A hollow plastic arch on a sweeping robot's roof carries a lidar. This piece closes the arch from below and anchors it to the roof. Positions are (across, up) from the roof's crown under the arch.
- The roof curves across with a radius of 1070 mm. Lengthwise it is highest 45 mm ahead of the arch's middle, and curves with a radius of 2770 mm ahead of that and 3300 mm behind it.
- The arch's opening passes (0, 60), (±50, 55), (±90, 37), (±116, 10), and meets the roof.
- Inside its 3 mm walls the arch is 134 mm wide at the middle and about 190 where the feet begin, narrowing to about 170 at 224 across. The feet stand on the roof out to about ±250.
- Four M5 screws come up through the roof, square to it, at ±205 across and 60 mm ahead of and behind the middle. They need metal threads.
- The lidar's cable, with its plug, needs a 12 mm passage at 205 across.
- Lidar and arch weigh about 1.5 kg; jolts are threefold.
- Sun and rain, in plain view. 300 a year.

The visible underside has to follow two curves, the opening and the roof, and fit inside the arch's walls. Injection moulding gives that shape with a clean face, and ASA stands the sun. It is painted, then bonded into the arch.

The wall is 4 mm throughout. The load is small, about 44 N in a jolt, but the feet must grip brass inserts for the M5 screws. The inserts stand a little proud on the hidden side. Where the lining of the opening turns into the feet, the upper side is rounded to 2 mm.

The feet end at about 224 mm, 19 mm past the screws, still inside the arch.

At 205 mm across, the roof leans by 11°, and the screws with it. Holes moulded at that angle would lock the piece in a mould that opens straight up. So the four 6 mm holes and the 12.5 mm cable hole are drilled afterwards.

The lidar's four M4 screws have their heads inside the arch. Behind a closed piece, bonded in, no key would reach them, and a failed lidar would cost the whole arch. So there are four upright 8 mm holes under those screws, at ±25 mm across and 25 mm ahead of and behind the middle. They let the 7 mm screw heads through as well as the key, and are closed with plastic plugs. Being upright, they are moulded in. The cable needs care too: above this piece the arch has only 13 mm of height inside at the middle, too little for the cable's plug to turn. So a spare lidar must come with a bare cable end. The old cable, cut off at the lidar, pulls it through from below, and its plug is fitted under the roof.

CAD program (CadQuery, mm):

```python
"""Arch soffit. It closes the arch from below, and carries the inserts for its screws.
The origin is the robot's, on the ground under its rear axle, with z up and the nose toward -y. The roof's crown under the arch is at (0, -315, 1043.7)."""

import math
import cadquery as cq

FLANK_X, FLANK_AT, FLANK_CROWN, FLANK_TWIST = 445, (-515, 295), (8900, 3600), 33000
NOSE_Y, NOSE_AT, NOSE_CROWN, NOSE_RAKE_AT, NOSE_RAKE = -1114, 190, (2100, 3450), 500, 1880
TAIL_Y, TAIL_AT, TAIL_CROWN = 322, 880, (5000, 1900)
ROOF_Z, ROOF_AT, ROOF_CROWN = 1044, -360, (1070, 2770, 3300)
BLEND_FLANK, BLEND_NOSE, BLEND_TAIL, BLEND_ROOF, BLEND_FULL = (120, 90), (365, 220), (155, 120), (520, 155), 2.4
FLARE, FLARE_TAIL, FLARE_RAMP, FLARE_R = 17, 12, 75, 230  # the rear fender
FLARE_FOOT, FLARE_CREST, FLARE_LEAN = (-505, 85), (160, 650), 0.165
TUCK, TUCK_Z, TUCK_Y = 11, 330, -760  # the chin
BOND = 0.1
ROOF_EYE, ROOF_ANGLES = (0, -160, 400), range(-46, 47, 2)
ARCH_Y, ARCH_SCREWS = -315, [(205, -375), (205, -255)]
ARCH_LEAD = (205, ARCH_Y)
LIDAR_SCREWS = [(24.75, ARCH_Y - 24.75), (24.75, ARCH_Y + 24.75)]
KEY_HOLE = (8.2, 8)  # under each of the lidar's screws: its width below and above, with draft for the mould's pin
ARCH = [((0, 1126), (0, 1104), 60, 70), ((70, 1120), (50, 1099), 61, 72), ((140, 1098), (90, 1081), 66, 81), ((205, 1058), (116, 1054), 76, 93), ((258, 1006), (130, 1017), 86, 104), ((282, 974), (134, 990), 90, 108)]
MOULD_WALL = 3
SOFFIT_T = 4
SOFFIT_X = 226
ARCH_R = 8
Y, Z = cq.Vector(0, 1, 0), cq.Vector(0, 0, 1)
SIDES = (1, -1)


def both(points):
    """Each point and its mirror image across the centre line."""
    return [(s * p[0], *p[1:]) for p in points for s in SIDES]


def ease(t):
    t = min(max(t, 0), 1)
    return t * t * (3 - 2 * t)


def between(pair, t):
    return pair[0] + (pair[1] - pair[0]) * ease(t)


def fullness(x, y, z):
    """Under 1 inside the body, 1 on its skin."""
    behind = y - FLARE_FOOT[0] - FLARE_LEAN * (z - FLARE_FOOT[1])
    below = FLARE_CREST[1] - z + FLARE_LEAN * (y - FLARE_CREST[0])
    flare = ease((FLARE_R - math.hypot(max(FLARE_R - behind, 0), max(FLARE_R - below, 0))) / FLARE_RAMP)
    tuck = TUCK * ease((TUCK_Z - z) / 120) * ease((TUCK_Y - y) / 150)
    flank = FLANK_X - (y - FLANK_AT[0]) ** 2 / (2 * FLANK_CROWN[0]) - (z - FLANK_AT[1]) ** 2 / (2 * FLANK_CROWN[1]) - (z - 500) * (y + 400) / FLANK_TWIST + FLARE * flare - tuck
    nose = NOSE_Y + x * x / (2 * NOSE_CROWN[0]) + (z - NOSE_AT) ** 2 / (2 * NOSE_CROWN[1]) + max(z - NOSE_RAKE_AT, 0) ** 3 / NOSE_RAKE ** 2 + tuck
    tail = TAIL_Y - x * x / (2 * TAIL_CROWN[0]) - max(z - TAIL_AT, 0) ** 2 / (2 * TAIL_CROWN[1]) + FLARE_TAIL * flare
    roof = ROOF_Z - x * x / (2 * ROOF_CROWN[0]) - (y - ROOF_AT) ** 2 / (2 * ROOF_CROWN[1 if y < ROOF_AT else 2])
    high = (z - 550) / 500
    faces = ((abs(x) - flank, between(BLEND_FLANK, (y + 300) / 600)), (nose - y, between(BLEND_NOSE, high)), (y - tail, between(BLEND_TAIL, high)), (z - roof, between(BLEND_ROOF, (y + 900) / 1100)))
    return sum(max(1 + past / blend, 0) ** BLEND_FULL for past, blend in faces)


def on_skin(start, way):
    """Where a line from inside the body meets the skin, and the skin's normal there."""
    (x, y, z), (u, v, w) = start, cq.Vector(way).normalized().toTuple()
    near, far = 0, 1300
    for _ in range(26):
        t = (near + far) / 2
        near, far = (t, far) if fullness(x + t * u, y + t * v, z + t * w) < 1 else (near, t)
    x, y, z = x + t * u, y + t * v, z + t * w
    return cq.Vector(x, y, z), cq.Vector(*(fullness(x + i, y + j, z + k) - fullness(x - i, y - j, z - k) for i, j, k in ((0.5, 0, 0), (0, 0.5, 0), (0, 0, 0.5)))).normalized()


def on_roof(x, y):
    return on_skin((x, y, 600), (0, 0, 1))


SLOPES = [math.tan(math.radians(a)) for a in ROOF_ANGLES]
SECTIONS = [[on_skin(ROOF_EYE, (u, v, 1)) for u in SLOPES] for v in SLOPES]


def under_roof(depth=0):
    """All that lies behind the roof's skin, from that depth inward: a loft through its sections, drawn back into the body."""
    curves = [
        cq.Wire.assembleEdges([cq.Edge.makeSpline([p - n * depth for p, n in row], parameters=list(range(len(row))))])
        for row in SECTIONS
    ]
    skin = cq.Solid.makeLoft(curves).Faces()[0]
    return cq.Solid.extrudeLinear(skin, cq.Vector(0, 0, -(700 + 2 * depth)))


def shell_holes(body, spots, diameter):
    """Drills the open shell square to its skin."""
    for p, n in spots:
        body = body.cut(cq.Workplane(obj=cq.Solid.makeCylinder(diameter / 2, 40, p + n * 10, n * -1)))
    return body


def arch_loft(side=0, sunk=0):
    """The whole arch, run on into its opening; its sides and its outer face that much further in."""
    wires = []
    for s, row in [(-1, r) for r in ARCH[:0:-1]] + [(1, r) for r in ARCH]:
        (ox, oz), (ix, iz), outer, inner = row
        low, high = cq.Vector(s * ix, ARCH_Y, iz), cq.Vector(s * ox, ARCH_Y, oz)
        height = (high - low).Length
        lean = (inner - outer) / height
        foot, crown, r = inner + 6 * lean - side * math.hypot(1, lean), outer + sunk * lean - side * math.hypot(1, lean), ARCH_R - side
        top = height - sunk
        back = cq.Vector(foot - crown, -6 - top).normalized()
        leg = r / math.tan(math.acos(-back.x) / 2)
        bend_x, bend_y = crown + back.x * leg, top + back.y * leg
        wires.append(
            cq.Workplane(cq.Plane(origin=low, xDir=Y, normal=Y.cross(high - low)))
            .moveTo(foot, -6)
            .lineTo(bend_x, bend_y)
            .tangentArcPoint((crown - leg, top), relative=False)
            .lineTo(leg - crown, top)
            .tangentArcPoint((-bend_x, bend_y), relative=False)
            .lineTo(-foot, -6)
            .close()
            .val()
        )
    return cq.Workplane(obj=cq.Solid.makeLoft(wires))


def arch_base(rise=0):
    """The roof and the arch's opening."""
    line = cq.Edge.makeSpline([cq.Vector(-x, z) for _, (x, z), *_ in ARCH[:0:-1]] + [cq.Vector(*row[1]) for row in ARCH])
    points = [line.positionAt(k / 24) + Z.cross(line.tangentAt(k / 24)) * rise for k in range(25)]
    opening = cq.Workplane("XZ", origin=(0, ARCH_Y + 200, 0)).spline(points).close().extrude(400)
    return (
        cq.Workplane(obj=under_roof(-BOND - rise))
        .intersect(cq.Workplane("XY", origin=(0, ARCH_Y, 1010)).box(640, 300, 180))
        .union(opening)
    )


upper = (
    arch_base(SOFFIT_T)
    .intersect(cq.Workplane("XY", origin=(0, ARCH_Y, 1030)).box(600, 260, 200))
    .edges()
    .filter(lambda e: e.geomType() == "BSPLINE" and abs(e.Center().y - ARCH_Y) < 50 and abs(e.Center().x) < SOFFIT_X)
    .fillet(SOFFIT_T / 2)
)
ends = (
    cq.Workplane("XY", origin=(0, ARCH_Y, 960))
    .rect(2 * SOFFIT_X, 280)
    .workplane(offset=160)
    .rect(2 * SOFFIT_X - 8, 272)
    .loft(ruled=True)
)

soffit = arch_loft(MOULD_WALL + BOND, MOULD_WALL + 1).intersect(upper).intersect(ends).cut(arch_base())
for x, y in both(LIDAR_SCREWS):
    soffit = soffit.cut(cq.Workplane(obj=cq.Solid.makeCone(KEY_HOLE[0] / 2, KEY_HOLE[1] / 2, 10, cq.Vector(x, y, 1100))))
soffit = shell_holes(soffit, [on_roof(*p) for p in both(ARCH_SCREWS)], 6)
soffit = shell_holes(soffit, [on_roof(*ARCH_LEAD)], 12.5)

result = soffit
```
